The depth of cut of a key duplicating machine is set by moving its stylus to and fro in a slot. One screw does this, turned by a finger from above, without tools.

- Thread: M4 x 0.7, 16 mm deep, in the rear face of the stylus post. Its axis is parallel to the stylus, 7.5 mm left of the stylus's side and 5.7 mm below the post's top.
- The stylus has a notch in that side, 4.0 mm wide and 3 mm deep. In mid-position it begins 3 mm behind the post.
- Stylus travel: at least 0.5 mm each way, to be read in steps of 0.05 mm or finer. The stylus's top, 6 mm above the axis, can serve as the mark.
- The opening in the hood ends 12.5 mm left of the axis.
- The screw moves the stylus only while it is unclamped. 400 a year.

A wide head can do three jobs at once: push the stylus, carry the scale and serve as the thumbwheel. At 20 mm diameter it enters the stylus's notch by 2.5 mm, stands 4.3 mm above the post where a finger reaches it, and stays 2.5 mm inside the hood's opening.

The head is 3.9 mm thick in a 4.0 mm notch. It turns freely, at the price of 0.1 mm of backlash, so the depth must always be set from the same side.

One turn moves the stylus by 0.7 mm. With 28 ticks round the head, each is worth 0.025 mm. They are V-shaped cuts, 0.25 mm deep, on the face towards the post, where they can be read over the stylus's top.

The shank is 15 mm long, which leaves 12 mm in the post in mid-position. I turn the screw from 11SMnPb30 in one piece, knurl the rim and blacken it.

CAD program (CadQuery, mm):

```python
"""Adjusting screw. Its knurled head stands above the post, where a finger rolls it through the hood's opening. The ticks are read against the stylus's top.
Drawn along z, which points to the rear in the machine; z = 0 is the head's face towards the post, 3 mm behind it in mid-position."""

import cadquery as cq

ADJUST_D = 20
ADJUST_HEAD = 3.9
ADJUST_L = 15
TICKS, TICK_FROM, TICK_DEPTH = 28, 7, 0.25  # 0.025 mm of depth each

shank = cq.Workplane("XY").circle(4 / 2).extrude(-ADJUST_L).faces("<Z").edges().chamfer(0.5)
head = cq.Workplane("XY").circle(ADJUST_D / 2).extrude(ADJUST_HEAD)

ticks = (
    cq.Workplane("XY")
    .polarArray(TICK_FROM + 2, 0, 360, TICKS)
    .slot2D(4.6, 0.6)
    .extrude(TICK_DEPTH, taper=45)
)

result = head.union(shank).cut(ticks)
```
